A gripper has two clamp units that hang under a horizontal 40 mm square steel tube with 4 mm outer corners. This part lies on top of the tube and holds one unit up against it.

- Datum: the tube's axis, at the middle of the unit.
- The unit's own plate lies under the tube. Its four clearance holes for M6 screws are 54 mm each way along the tube and 26 mm each way across it.
- The screws pass beside the tube and are tightened to 5 Nm.
- The unit and its share of the load weigh up to 700 N.
- The unit's place along the tube is set at assembly, so the tube isn't drilled for it.
- Dry indoor shop, with knocks from racks.
- 80 a year.

The screws decide the thickness, because their pull is far greater than the 700 N that hangs below. At 5 Nm an M6 screw pulls with about 4.2 kN. Two of them act 10 mm outside the flat of the tube, so they bend the plate with 83 Nm along its 125 mm length. In 5 mm plate that is 160 MPa, which S235 carries; in 4 mm it would be 250 MPa, and the plate would yield.

A flat plate does the whole job, so I laser cut it with its holes and coat it. It measures 125 × 76 mm, which leaves 8.5 mm from the hole centres to the ends and 12 mm to the sides. The holes are 6.6 mm, so the screws drop through both plates past the tube. The corners have a 6 mm radius, since hands and hoses pass close by.

The part in OpenSCAD (millimetres):

```openscad
// Carrier cap. Origin: the middle of its underside, 20 mm above the tube's axis; x runs along the tube, z points up.

$fn = 96;

eps = 0.01;

CLEAR_M6 = 6.6;  // clearance hole
// the plates that are clamped on the square tube
PLATE_T = 5;
PLATE_W = 76;
BOLT_Y = 26;
CORNER_R = 6;
CARRIER_L = 125;
CARRIER_BOLT_X = 54;

module bar_plate(length, bolt_x) {
    difference() {
        linear_extrude(PLATE_T)
            offset(r = CORNER_R)
                square([length - 2 * CORNER_R, PLATE_W - 2 * CORNER_R], center = true);
        for (x = [-bolt_x, bolt_x], y = [-BOLT_Y, BOLT_Y])
            translate([x, y, -eps])
                cylinder(d = CLEAR_M6, h = PLATE_T + 2 * eps);
    }
}

module carrier_cap() {
    bar_plate(CARRIER_L, CARRIER_BOLT_X);
}

carrier_cap();
```
